A motor's holding brake grips a floating disc, and this part passes the torque from disc to shaft. Distances start at the shaft's shoulder, against which it sits.
- Shaft seat: 15.025 mm diameter, 11 long. A 3 mm wide key, 8 long with round ends, stands 1.2 out of it.
- The disc is 3.5 thick, from 7 to 10.5, with a square hole of 20.15 and corner radii of 2.5. It slides by 0.15 and must draw off to the rear when the brake is removed.
- A fixed plate with a 28 bore surrounds the part from 4 to 7.
- A plate that does not turn, with a 16.5 bore, begins at 10.5; do not touch it.
- Torque 1.9 N m, either way; adhesives are unwelcome beside a friction lining.
- 30,000 a year.

A short square with a round bore and a keyway is one straight pressing, so powder steel gives the shape with almost no cutting. The bore is then sized and the ends are ground.

The square is 20, which leaves the disc 0.15 to slide. Its rounded corners reach 13.1 from the axis and clear the 28 bore by 0.9. The length of 10 stops 0.5 short of the standing plate, and gives the press fit more grip than the disc's own 3.5 would.

The keyway lies under a corner. Its floor is 8.9 from the axis: under a flat only 1.1 mm would remain, under the corner at least 2.6 do.

The bore of 15 presses on with 0.025. If that slips, the key takes 1.9/0.0075 = 253 N on a flank of about 5 x 1, or 50 MPa. A lead-in at each end lets the disc find the square.

CAD program (CadQuery, mm):

```python
"""Brake hub."""

import cadquery as cq

HUB_L, HUB_BORE, HUB_SQUARE, HUB_R = 10, 15, 20, 2.5
HUB_KEY_W = 3
HUB_KEY_RISE = 1.4


def half_section(points):
    """The section of a round piece, from (radius, z) corners."""
    return cq.Workplane("XZ").polyline(points).close()


stock = 0
sizing = 0

outline = cq.Sketch().rect(HUB_SQUARE, HUB_SQUARE, angle=45).vertices().fillet(HUB_R)
square = cq.Sketch().rect(HUB_SQUARE - 0.4, HUB_SQUARE - 0.4, angle=45).vertices().fillet(HUB_R - 0.2)
bore, edge = (HUB_BORE - sizing) / 2, 0.3
mouth = HUB_BORE / 2 + 0.1

end = cq.Workplane("XY", origin=(0, 0, HUB_L - edge)).placeSketch(square).extrude(edge + stock, taper=45)
bore_cut = half_section(
    [
        (0, -stock),
        (mouth + edge + stock, -stock),
        (mouth, edge),
        (bore, edge),
        (bore, HUB_L + stock),
        (0, HUB_L + stock),
    ]
).revolve(360, (0, 0, 0), (0, 1, 0))
keyway = cq.Workplane("XY").box(
    HUB_BORE / 2 + HUB_KEY_RISE, HUB_KEY_W, 3 * HUB_L, centered=(False, True, True)
)

hub = (
    cq.Workplane("XY", origin=(0, 0, edge))
    .placeSketch(outline)
    .extrude(HUB_L - 2 * edge)
    .union(end)
    .union(end.mirror("XY", (0, 0, HUB_L / 2)))
    .cut(bore_cut)
    .cut(keyway)
)

result = hub
```
